- Bearing of the moving thumb in a body-powered prosthetic hand.
- It is fixed in the hub of an aluminium lever: bore 7.94 mm, 6.35 mm thick.
- It turns on a stainless axle of 4.70 mm.
- The lever swings in a slot 9.6 mm wide. On each side of the hub lies a PTFE washer with a 7.9 mm bore, 1.6 mm thick. The washers must stay on the lever while it is slid into the slot, before the axle is there.
- Radial load up to 390 N, in slow swings of 60.5°.
- Water and soap get in daily, and nobody will oil it.
- 400 a year.

Slow swings, no oil and a stainless axle suit brass, which cuts cleanly from bar at this small number. C360 is turned to a plain tube.

Outside it measures 7.97 mm, 0.03 mm tight in the hub. The press fit closes the bore a little, so that is made 4.76 mm and leaves about 0.04 mm of play on the axle.

The length does a second job. At 9.2 mm the bushing stands 1.4 mm out of the hub on each side, and the washers sit snugly on those ends while the lever goes in. It still ends 0.2 mm short of each slot wall, so the washers and not the brass touch the walls.

Over the 8.6 mm between its chamfers, the pressure is 390/(4.7 × 8.6) = 9.6 MPa. The 0.3 mm chamfers lead it into the hub and the axle into it.

The part in CadQuery (millimetres):

```python
"""Bushing."""

import cadquery as cq

BUSH_D, BUSH_BORE, BUSH_L = 7.97, 4.76, 9.2  # 0.03 tight in the hub
BREAK = 0.3  # lead-in of small parts

result = (
    cq.Workplane("XY")
    .circle(BUSH_D / 2)
    .circle(BUSH_BORE / 2)
    .extrude(BUSH_L)
    .edges("%CIRCLE")
    .chamfer(BREAK)
)
```
